- Floor of a lift's moving stage; carries its motor and two lead screws.
- Datum: column axis; mm. It closes a square tube of 188 bore and is held from the tube's sides.
- Motor on top: NEMA 34, pilot 73, M5 threads on a 69.6 square, shaft down at (−35, −35). It must shift to tension a belt below. Its screws come from below, on hardened washers 16 across and 3 thick, since their 8.5 mm heads would pass through holes wide enough for the shift.
- Screw supports on top at (45, 5) and (−26, 46): four M5 each on a 50 circle. Their lock nuts, 25 across, are tightened from below with a socket.
- Fixed 18 mm rods pass at (45, −43) and (45, 53), a 20 mm cable tube at (67, −56).
- Two 12 mm posts stand at (18, −72) and (18, −52), screwed from below with M6.
- One screw pulls the plate up, the other presses it down, each with up to 2780 N.
- Greased, enclosed; 150 a year.

The opposed screws are 82 mm apart, so they bend the plate with 2780 × 0.082 = 228 N m. Midway between them the cut runs through the motor's opening and about 137 mm of width remains. At 16 mm thick that is 39 MPa, comfortable for 6061-T6.

Milling from plate puts all bores in one setting, so the places for motor, screws and rods stand true to one another. The outline is 187.6 mm square, 0.2 mm clear of the tube on each side, with two M6 threads in each edge.

The motor's opening is 78 mm and its screw holes 10 mm, so it shifts 2.5 mm each way. They are centred 1 mm nearer the lead screws, which gives more travel for slackening the belt than for tightening it. Holes of 36 mm admit the socket to the lock nuts. The rods get 1 mm of clearance all round and the cable tube 1.5. Shallow 12.5 mm seats locate the posts.

The model, in build123d:

```python
"""Drive plate. The floor of the middle stage: it carries the motor and both lead screws."""

import math
from types import SimpleNamespace as Sizes
from build123d import *

PITCH = {3: 0.5, 4: 0.7, 5: 0.8, 6: 1, 8: 1.25, 10: 1.5, 12: 1.75, 15: 1, 16: 1, 18: 1, 20: 1.5, 22: 1.5}
CLEAR = {3: 3.4, 4: 4.5, 5: 5.5, 6: 6.6, 8: 9, 10: 11}
COLUMN_Z = 300
COLUMN_H = 830
ARM_Z = COLUMN_Z + COLUMN_H
PLATE_T = 16
TOP_T = 22
HEAD_T = 15
WIPER_T = 3
FINGER_GAP = 25
HEAD_Z = ARM_Z - TOP_T - HEAD_T
TUBE_TOP = HEAD_Z - FINGER_GAP - WIPER_T  # height of the tube's top; it does not shape this plate
MIDDLE = Sizes(side=202, bore=188, corner=8, bore_corner=6, z=350, top=TUBE_TOP)
MOTOR_AT = (-35, -35)
CLIMB_AT = (45, 5)
LIFT_AT = (-26, 46)
ROD_APART = 96
ROD_D = 18
CABLE_AT = (67, -56)
WELL_D = 20
CHAIN_POSTS = [(18, -72), (18, -52)]
CHAIN_POST_D = 12
CHAIN_POST_SEAT = 3
SEAT_PLAY = 0.5
MOTOR_PLAY = 2.5
MOTOR_SET = 1
NEMA_HOLES = 69.6
NEMA_PILOT = 73
SUPPORT_HOLES = 50


def outline(points):
    """A face through corners (x, y). A third number rounds that corner, or chamfers it if negative."""
    ends = []
    for before, point, after in zip([points[-1], *points], points, [*points[1:], points[0]]):
        corner, size = Vector(point[:2]), point[2] if len(point) > 2 else 0
        a, b = ((Vector(p[:2]) - corner).normalized() for p in (before, after))
        half = math.acos(max(-1, min(1, a.dot(b)))) / 2
        back = size / math.tan(half) if size > 0 else -size
        ends.append((corner + a * back, corner + (a + b).normalized() * (size / math.sin(half) - size) if size > 0 else None, corner + b * back))
    edges = []
    for (start, middle, end), following in zip(ends, [*ends[1:], ends[0]]):
        if (end - start).length > 1e-6:
            edges.append(Edge.make_line(start, end) if middle is None else Edge.make_three_point_arc(start, middle, end))
        if (following[0] - end).length > 1e-6:
            edges.append(Edge.make_line(end, following[0]))
    face = Face(Wire(edges))
    return face if face.normal_at().Z > 0 else -face


def oblong(x0, x1, y0, y1, corner=0):
    return outline([(x0, y0, corner), (x1, y0, corner), (x1, y1, corner), (x0, y1, corner)])


def square(side, corner=0):
    return oblong(-side / 2, side / 2, -side / 2, side / 2, corner)


def holes(part, spots, d, depth, counterbore=None, countersink=0, thread=0, ream=False):
    """Holes that go in along each spot's -z. counterbore: (diameter, depth); thread: the depth that is tapped."""
    core, above = d - PITCH[d] if thread else d, 0.2
    wall = [(d, -thread), (core, -thread)] if 0 < thread < depth else []
    foot = core if wall else d
    if counterbore:
        mouth = [(counterbore[0], above), (counterbore[0], -counterbore[1]), (d, -counterbore[1])]
    else:
        mouth = [(countersink + 2 * above, above), (d, (d - countersink) / 2)] if countersink else [(d, above)]
    section = [(0, above), *mouth, *wall, (foot, -depth), (0, -depth)]
    tool = Solid.revolve(Plane.XZ * outline([(a / 2, z) for a, z in section]), 360, Axis.Z)
    add([tool.moved(spot) for spot in spots], mode=Mode.SUBTRACT)
    part.holes = [*getattr(part, "holes", []), *(Sizes(at=s.position, along=-s.z_axis.direction, d=d, core=core, depth=depth, counterbore=counterbore,
                                                       countersink=countersink, thread=thread, ream=ream) for s in spots)]


def tapped(part, spots, m, depth, through=False):
    holes(part, spots, m, depth if through else depth + 3 * PITCH[m], thread=depth)


def finished(part):
    """The solid, with the turned section and the holes that it was built from."""
    piece = part.part
    piece.holes, piece.profile = getattr(part, "holes", []), getattr(part, "profile", None)
    return piece


def at(points, z=0, turn=Location()):
    return [Pos(x, y, z) * turn for x, y in points]


def circle_of(d, count, z=0, turn=Location(), start=0, centre=(0, 0)):
    return [Pos(*centre) * Rot(0, 0, start + 360 * k / count) * Pos(d / 2, 0, z) * turn for k in range(count)]


def corners(apart, centre=(0, 0), other=None):
    return [(centre[0] + a * apart / 2, centre[1] + b * (other or apart) / 2) for a in (-1, 1) for b in (-1, 1)]


def on_sides(side, z, offsets, sides=(0, 90, 180, 270)):
    """Spots on the faces of a square, looking outward."""
    return [Rot(0, 0, turn) * Pos(side / 2, offset, z) * Rot(0, 90, 0) for turn in sides for offset in offsets]


def drive_plate_screws(side):
    return on_sides(side, PLATE_T / 2, (-25, 25))


RODS = [(CLIMB_AT[0], CLIMB_AT[1] + s * ROD_APART / 2) for s in (-1, 1)]

motor = (MOTOR_AT[0] + MOTOR_SET, MOTOR_AT[1] + MOTOR_SET)
with BuildPart() as part:
    extrude(square(MIDDLE.bore - 0.4, -MIDDLE.bore_corner), PLATE_T)
    holes(part, at([motor], PLATE_T), NEMA_PILOT + 2 * MOTOR_PLAY, PLATE_T)
    holes(part, at([CLIMB_AT, LIFT_AT], PLATE_T), 36, PLATE_T)  # room for the lock nuts' socket spanner
    holes(part, at(RODS, PLATE_T), ROD_D + 2, PLATE_T)
    holes(part, at([CABLE_AT], PLATE_T), WELL_D + 3, PLATE_T)
    holes(part, at(CHAIN_POSTS, PLATE_T), CLEAR[6], PLATE_T, counterbore=(CHAIN_POST_D + SEAT_PLAY, CHAIN_POST_SEAT))
    holes(part, at(corners(NEMA_HOLES, motor), PLATE_T), 5 + 2 * MOTOR_PLAY, PLATE_T)
    for centre in (CLIMB_AT, LIFT_AT):
        tapped(part, circle_of(SUPPORT_HOLES, 4, PLATE_T, start=45, centre=centre), 5, PLATE_T, through=True)
    tapped(part, drive_plate_screws(MIDDLE.bore - 0.4), 6, 12)

result = finished(part)
```
